- Top and both sides of the outer case of an over-cooktop oven; fitted from behind.
- Datum: middle of the front, underside of the top; y back, z up.
- Case: 760 mm wide, 350 mm deep; bottom panel at z = -413.4.
- Front plate's side flanges: outer faces x = ±379.4, 1 mm thick, to y = 12, z = -367 to -135 on the left and -409 to -94 on the right. Its top edge is at z = -89.4.
- Back plate: side edges at x = ±377.2, cut back to ±362 below z = -407, which the sides' inward parts must pass from behind. Screws: x = ±371, z = -104.4 and -314.4. Its open notch, left of x = -335 above z = -91, must be covered.
- Bottom panel screws (3.5 mm): x = ±371, y = 7.5 and 342.5.
- Grille: starts at x = -337; screws from above at x = ±184, y = 11, seats 2.4 mm down.
- Blower lifts out through the top: x = ±127, y = 229 to 350.
- Cabinet bolts: x = -145.5 and 138.5, y = 103.5. Cord bush: 14 mm at (345, 180).
- Cooling air enters right of x = 195, ahead of y = 32.
- 300,000 a year.

This is one folded sheet of 0.6 mm DC01, powder coated. Flat, it is about 1.6 m long. A turret press and a brake would need no dies, but they are too slow for 300,000 a year: seven folds at about 8 s each take 56 s, or some 4,700 hours a year, and one brake gives about 4,000 in two shifts. So I punch and form it with press dies in stages, the two ends and the middle apart, which avoids one very long die, and fold it on a folding machine built for it.

Visible screws at the front would spoil the sides. Each side has three lanced hooks instead, stepped in 1.9 mm. They slide forward behind the front plate's flange and overlap it by 7 mm. Two screws at the back then hold each side. The bottom flanges take screws too, and 0.6 mm is thin for a thread, so the holes have collars 0.7 mm high.

The top has a 290 mm wide pocket for the blower, and 22 air slots of 5 x 24 mm that end at y = 30. The left rear flange is 48 mm wide instead of 16, to cover the notch. A flat end at the left front closes the case beside the grille.

The part in CadQuery (millimetres):

```python
"""Wrapper."""

from math import radians, sqrt, tan
import cadquery as cq

WIDTH, HEIGHT, FOOT = 760, 435, 21
DEPTH = 350
THIN = 0.6
CLEAR = 4
PILOT = 2.7
SIDE = WIDTH / 2 - THIN
TOP = HEIGHT - THIN
PLATE_TOP = 345
LANCE, LANCE_Y, LANCE_Z = (30, 11, 1.9), 9.5, (90, 185, 280)  # the wrapper's hooks: width, length, step
RETURN_W, COLLAR_H = 16, 0.7  # the wrapper's flanges, and the collars that take screws in them
GRILLE_DIMPLE = (8, 2.4)  # flat diameter, depth
GRILLE_X = (-337, 248.5)
GRILLE_LUGS = [(-184, 11), (184, 11)]
BULKHEAD_Y = 228
PARTITION_X = (-154, 130)
WALL_OFF = 7.5  # from the back to the wall, with room for the heads of 1/4 inch lag screws
NUT_AT = (8.5, DEPTH + WALL_OFF - 254)  # from each partition, and 10 inches from the wall for a 12 inch cabinet
INLETS, INLET = [(200 + 8 * i, 18) for i in range(22)], (5, 24, 1)  # cooling air; they lie ahead of the cabinet and over closed ceiling
WRAPPER_SCREWS = [(s * 371, z) for s in (-1, 1) for z in (120, 330)]
SIDE_SCREWS = [(s * 371, y) for s in (-1, 1) for y in (7.5, DEPTH - 7.5)]  # through the bottom panel into the wrapper
CORD_AT = (345, 180)
BUSH_D = 14


def flange(a, b, t, h):
    """A flange bent inward from a side of the wrapper, with its outer corner on the line a-b.
    h: outer height. The side ends 2 t short of the line."""
    run = cq.Vector(*b) - cq.Vector(*a)
    inward = (-1 if a[0] > 0 else 1, 0, 0)
    outer, inner = 2 * t - 2 * t * sqrt(0.5), 2 * t - t * sqrt(0.5)
    return (
        cq.Workplane(cq.Plane(a, inward, run))
        .moveTo(h, 0)
        .lineTo(h, t)
        .lineTo(2 * t, t)
        .threePointArc((inner, inner), (t, 2 * t))
        .lineTo(0, 2 * t)
        .threePointArc((outer, outer), (2 * t, 0))
        .close()
        .extrude(run.Length)
    )


def lance(s):
    """The section of a hook in the wrapper's side s: it steps in, and runs forward behind the front plate's flange."""
    (_, l, h), x, root, k = LANCE, WIDTH / 2, LANCE_Y + LANCE[1] / 2, THIN / 2 * tan(radians(22.5))
    tip = root - l + h * (sqrt(2) - 1)
    section = ((x, root + 1), (x, root - k), (x - h, root - h - k), (x - h, tip), (SIDE - h, tip), (SIDE - h, root - h + k), (SIDE, root + k), (SIDE, root + 1))
    return [(s * u, v) for u, v in section]


t, r, x, drop, (w, l, _) = THIN, 1.2, WIDTH / 2, HEIGHT - FOOT, LANCE

# top and sides
base = cq.Workplane("XY", origin=(0, 2 * t, 3 * t - drop))
inside = (
    base.box(2 * SIDE, DEPTH - 3 * t, drop - 3 * t, centered=(True, False, False))
    .edges("|Y and >Z")
    .fillet(r)
)
wrapper = (
    base.box(WIDTH, DEPTH - 3 * t, drop - 2 * t, centered=(True, False, False))
    .edges("|Y and >Z")
    .fillet(r + t)
    .cut(inside)
)

# blower pocket
wrapper = wrapper.cut(
    cq.Workplane("XY", origin=(0, BULKHEAD_Y - 2, 0)).box(290, DEPTH, t, centered=(True, False, False))
)

# slots that the hooks are lanced from
wrapper = wrapper.cut(
    cq.Workplane("YZ")
    .pushPoints([(LANCE_Y, z - TOP) for z in LANCE_Z])
    .rect(l, w)
    .extrude(x + 1, both=True)
)

for s in (-1, 1):
    back = [(s * x, DEPTH + t, 8 - drop), (s * x, DEPTH + t, -4)][::s]
    bottom = [(s * x, 2, t - drop), (s * x, DEPTH - 2, t - drop)][::s]
    wrapper = wrapper.union(flange(*back, t, RETURN_W if s > 0 else 48))  # the left one covers the back plate's notch
    wrapper = wrapper.union(flange(*bottom, t, RETURN_W))
    for z in LANCE_Z:
        hook = cq.Workplane("XY", origin=(0, 0, z - TOP - w / 2)).polyline(lance(s)).close().extrude(w)
        wrapper = wrapper.union(hook)

# screw collars in the bottom flanges
wrapper = wrapper.union(
    cq.Workplane("XY", origin=(0, 0, 2 * t - drop))
    .pushPoints(SIDE_SCREWS)
    .circle((PILOT + t) / 2)
    .extrude(COLLAR_H)
)
wrapper = wrapper.cut(
    cq.Workplane("XY", origin=(0, 0, -drop)).pushPoints(SIDE_SCREWS).circle(PILOT / 2).extrude(3)
)

# flat end beside the grille
wrapper = wrapper.union(
    flange((-x, 0, PLATE_TOP + 0.5 - TOP), (-x, 0, -4), t, x + GRILLE_X[0] - 0.5)
)

# dimples with walls at 45 degrees
d, h = GRILLE_DIMPLE
for at in GRILLE_LUGS:
    outer = cq.Solid.makeCone(d / 2 + h, d / 2, h, cq.Vector(*at, 0), cq.Vector(0, 0, -1))
    inner = cq.Solid.makeCone(d / 2 + h, d / 2, h, cq.Vector(*at, t), cq.Vector(0, 0, -1))
    wrapper = wrapper.union(cq.Workplane(obj=outer)).cut(cq.Workplane(obj=inner))

# holes in the top
wrapper = wrapper.cut(
    cq.Workplane("XY", origin=(0, 0, -3))
    .pushPoints(GRILLE_LUGS)
    .circle(CLEAR / 2)
    .pushPoints([(p + NUT_AT[0], NUT_AT[1]) for p in PARTITION_X])
    .circle(8 / 2)
    .pushPoints([CORD_AT])
    .circle(BUSH_D / 2)
    .extrude(3 + t)
)
inlet = cq.Sketch().rect(INLET[0], INLET[1]).vertices().fillet(INLET[2])
wrapper = wrapper.cut(cq.Workplane("XY").pushPoints(INLETS).placeSketch(inlet).extrude(t))

# holes in the back flanges
wrapper = wrapper.cut(
    cq.Workplane("XZ", origin=(0, DEPTH, 0))
    .pushPoints([(u, z - TOP) for u, z in WRAPPER_SCREWS])
    .circle(CLEAR / 2)
    .extrude(-t)
)

result = wrapper
```
